A robot car's gearmotor has a thin round shaft, while its wheels use the hobby standard of a 12 mm hexagon. One part must join them. Distances run outward from the gearbox face.

- Shaft: 4 mm diameter, ending at 12.5 mm; flat from 4.5 mm to the end, 3.5 mm across; 0.4 mm chamfer round the end.
- Fixed screw heads beside the shaft reach 3.65 mm.
- Wheel: hexagon socket, 12.2 mm across flats and 6 mm deep, with its floor at 34.2 mm. An M4 × 8 screw clamps the wheel through this 2 mm floor.
- The wheel's hollow inner side, 50 mm across, begins at 14 mm.
- Torque: 0.93 N m at stall, in both directions.
- Wheel load: 14.3 N at 28.5 mm, with 11.4 N sideways at a radius of 43 mm.
- Removable with hand tools.
- Quantity: 12,000 a year.

Hexagon bar of 12 mm already has the wheel's drive on its outside, so only the ends and holes need machining. I choose C360 brass, which turns and taps cleanly.

The part runs from 4.2 to 34.2 mm, so it is 30 mm long and clears the fixed screw heads by 0.55 mm. The 4 mm bore is 8.3 mm deep, and its shoulder stops on the chamfer of the shaft's end. That sets the wheel's position without measuring. The shaft's end face is 3.2 mm across and enters the 3.3 mm hole behind the shoulder by 0.05 mm, so 0.5 mm stays free at the screw heads.

An M3 screw of class 8.8 with a locking patch, through one hexagon flat, 4.3 mm from the end, meets the middle of the shaft's flat. Tightened with 0.9 N m over the patch's running torque, it presses with about 0.9 / (0.2 × 0.003) = 1,500 N. The edge of its tip is 1.14 mm off centre, so it resists 1.7 N m, against 0.93 at stall.

The wheel end is tapped M4 for 9 mm; the screw enters 6 mm. The ends are chamfered so that the hexagon finds its socket.

The part in build123d (millimetres):

```python
"""Coupler. Hexagon bar: bored for the motor shaft at z = 0, tapped M4 at the wheel end, tapped M3 through the +y flat.

z = 0 is the inner end, 4.2 mm out from the gearbox face; z points outward."""

from math import sqrt
from build123d import *

SHAFT_D = 4
SHAFT_L = 12.5
HEX_AF, COUPLER_L, COUPLER_Z = 12, 30, 4.2
COUPLER_CHAMFER, LEAD_IN = 1, 0.4
COUPLER_BORE_L, CLAMP_Z = SHAFT_L - COUPLER_Z, 4.3  # the shaft's end stops on the bore's shoulder
WHEEL_SCREW_D = 4
WHEEL_THREAD_L = 9
TAP_DRILL_D = 3.3
CLAMP_SCREW_D = 3

corner_r, bore_r, thread_r = HEX_AF / sqrt(3), SHAFT_D / 2, WHEEL_SCREW_D / 2
face_r, thread_z = corner_r - COUPLER_CHAMFER, COUPLER_L - WHEEL_THREAD_L
with BuildPart() as coupler:
    with BuildSketch(Plane.XZ):
        Polygon((bore_r + LEAD_IN, 0), (face_r, 0), (face_r + 2 * COUPLER_CHAMFER, 2 * COUPLER_CHAMFER),
                (face_r + 2 * COUPLER_CHAMFER, COUPLER_L - 2 * COUPLER_CHAMFER), (face_r, COUPLER_L),
                (thread_r + LEAD_IN, COUPLER_L), (thread_r, COUPLER_L - LEAD_IN), (thread_r, thread_z),
                (TAP_DRILL_D / 2, thread_z), (TAP_DRILL_D / 2, COUPLER_BORE_L), (bore_r, COUPLER_BORE_L),
                (bore_r, LEAD_IN), align=None)
    revolve(axis=Axis.Z)
    with BuildSketch():
        RegularPolygon(corner_r, 6)
    extrude(amount=COUPLER_L, mode=Mode.INTERSECT)
    with BuildSketch(Plane.XZ):
        with Locations((0, CLAMP_Z)):
            Circle(CLAMP_SCREW_D / 2)
    extrude(amount=-HEX_AF, mode=Mode.SUBTRACT)

result = coupler.part
```
